Background: a friendly-looking robot for kindergartens has two arms that don't move. Each is only a cover on the side of the torso.

Datum: the torso's side, midway between the arm's two screws.
- A spine, 22 mm wide and 270 mm long, is bonded inside the cover along its length. It takes two M4 screws from inside the torso, 120 mm above and below the datum.
- The arm should seem to hang free, so keep its edge 2 to 3 mm off the torso.
- The torso's side is 494 mm high, and the datum is 249 mm below its top edge.
- From front to back that side is flat only from 25 mm before the datum to 22 mm behind it. Farther forward it curves away, by 5 mm at 52 mm from the datum; farther back it falls away at 6 degrees.
- The robot's base stands 79 mm farther out than the torso; stay inside that.
- Children will grab it: no sharp edges, no visible screws.
- 600 a year.

With no mechanism inside, the arm can be a single shallow dish. I vacuum form it in 3 mm ABS, and one forming tool serves left and right, because the formed shape is symmetrical about its length. A five-axis router then trims left and right as mirror images, 300 of each a year.

The trim follows the torso's side, about 2.5 mm off it all round. A level cut in one plane would be simpler, and one part would then do for both sides, but it would miss the 2 to 3 mm: at the shoulder its long sides would stand about 7 mm off the torso in front and 6 mm behind. So the edge drops toward the torso, by up to 5 mm in front and 3 mm behind.

To read as an arm it tapers. It is about 414 mm long, and both width and depth grow toward the shoulder: roughly 31 mm deep there and 15 mm at the hand, not counting the edge's drop. That stays far inside the base's width.

The walls have 4 degrees of draft or more all round, so it comes off the tool easily. The outer edge has a large round for small hands. Fingers close round the trimmed edge too, and a square cut would be sharp there, so both its corners are rounded by 1 mm after the trim. The inside of the front face is a plain sloping surface, to which the spine is bonded; so there are no holes in the cover, and no screw shows.

CAD program (CadQuery, mm):

```python
"""Arm cover, the right one as you face the robot; the left one is its mirror image. z = 0 is 2.6 mm out from the datum on the torso's side; x points back, y up and z outward."""

import math
import cadquery as cq

WALL = 3  # formed ABS shells
RUN_OUT = 8  # the formed surface runs this far past a trim line
ARM_NARROW, ARM_SLOPE = 0.24, 0.38  # an arm is this much narrower and thinner at the hand, and wider and thicker at the shoulder
ARM = [(-RUN_OUT, 45, 208, 40, 50, 0), (23, 42, 205, 37, 47, 17), (23, 22, 185, 17, 27, 0)]
TRIM = [(-60, -7.9), (-50, -3.9), (-40, -1.4), (-30, -0.2), (-20, 0), (0, 0), (15, 0), (25, -0.3), (35, -1.4), (60, -4)]  # x and z of the trim, which follows the torso's side from front to back
TRIM_ROUND = 1  # on both corners of the trimmed edge, for small fingers
SECTIONS = 12  # loft sections in each run of the profile


def mix(a, b, t):
    return tuple(p + (q - p) * t for p, q in zip(a, b))


def bezier(points, t):
    while len(points) > 1:
        points = [mix(a, b, t) for a, b in zip(points, points[1:])]
    return points[0]


def blended(rows):
    """The runs of a profile through rows: straights, and a round at each inner row as long as its last size says."""
    sizes, runs = [r[:-1] for r in rows], []
    here = sizes[0]
    for k in range(1, len(rows)):
        a, b = sizes[k - 1], sizes[k]
        length = math.hypot(a[0] - b[0], max(abs(a[1] - b[1]), abs(a[2] - b[2])))
        leave, reach = (r[-1] / max(length, rows[k - 1][-1] + rows[k][-1]) for r in (rows[k - 1], rows[k]))
        begin, end = mix(a, b, leave), mix(b, a, reach)
        if leave:
            runs.append([here, mix(here, a, 0.6), mix(begin, a, 0.6), begin])
        if leave + reach < 0.999:
            runs.append([begin, end])
        here = end
    return runs


def ring_wire(ring):
    """A closed wire of cubic curves; ring holds their control points."""
    return cq.Wire.assembleEdges([
        cq.Edge.makeBezier([cq.Vector(*p) for p in ring[i:i + 4]])
        for i in range(0, len(ring) - 1, 3)
    ])


def lofted(outline, spans, rows, wall=0.0):
    """A smooth solid through the closed rings outline(u, *row), u from 0 to spans, less wall all over. Both ends are flat, and the last run lies in the last end."""
    runs = blended(rows)
    flat = len(runs) - 1

    def spot(u, v):
        k = min(max(int(v), 0), len(runs) - 1)
        return cq.Vector(*outline(u, *bezier(runs[k], v - k)))

    def skin(u, v, e=1e-7):
        if not wall:
            return spot(u, v)
        across, along = spot(u + e, v) - spot(u - e, v), spot(u, v + e) - spot(u, v - e)
        return spot(u, v) - across.cross(along).normalized() * wall

    def handles(count, step=0.004):
        return [[(k, 1)] if i == 0 else [(k, 1 - 1 / 3 / step), (k + i * step, 1 / 3 / step)] for k in range(count + 1) for i in (-1, 0, 1)][1:-1]

    net = [[sum((skin(u, v) * (p * q) for u, p in across for v, q in along), cq.Vector()) for across in handles(spans)] for along in handles(flat)]
    for ring in net:
        ring[-1] = ring[0]
    for k, v in ((0, 0), (-1, flat)):
        a, b, c = (spot(spans * f, v) for f in (0, 0.3, 0.6))
        way = (b - a).cross(c - a).normalized()
        net[k] = [p - way * ((p - a).dot(way) + wall * (k < 0)) for p in net[k]]
    net = [[p.toTuple() for p in ring] for ring in net]

    rings = [
        [bezier(list(column), s / SECTIONS) for column in zip(*net[3 * j:3 * j + 4])]
        for j in range(flat)
        for s in range(SECTIONS)
    ]
    return cq.Solid.makeLoft([ring_wire(ring) for ring in [*rings, net[-1]]])


def oblong(u, a, b, ra, rb, full=0.56, parts=1):
    """A point on a rectangle 2a x 2b with corners ra x rb: each side is one span and each corner is parts spans."""
    turn, t = divmod(u % (4 * parts + 4), parts + 1)
    if turn % 2:
        a, b, ra, rb = b, a, rb, ra
    x, y = (a, (b - rb) * (2 * t - 1)) if t < 1 else bezier([(a, b - rb), (a, b - rb + full * rb), (a - ra + full * ra, b), (a - ra, b)], (t - 1) / parts)
    return [(x, y), (-y, x), (-x, -y), (y, -x)][int(turn) % 4]


def arm_body(wall):
    def ring(u, h, *sizes):
        x, y = oblong(u, *sizes)
        return x * (1 + ARM_NARROW * y / ARM[0][2]), y, h * (1 + ARM_SLOPE * y / ARM[0][2])

    return lofted(ring, 8, ARM, wall)


# all that the trim leaves
kept = (
    cq.Workplane("XZ", origin=(0, 250, 0))
    .spline(TRIM)
    .lineTo(TRIM[-1][0], 50)
    .lineTo(TRIM[0][0], 50)
    .close()
    .extrude(500)
)

formed = cq.Workplane(obj=arm_body(0)).intersect(kept).cut(cq.Workplane(obj=arm_body(WALL)))
try:
    formed = formed.faces("<Z").edges().fillet(TRIM_ROUND)
except Exception:  # a modeller that can't roll the round along the formed walls leaves it undrawn; the edge is rounded after the trim all the same
    pass

result = formed
```
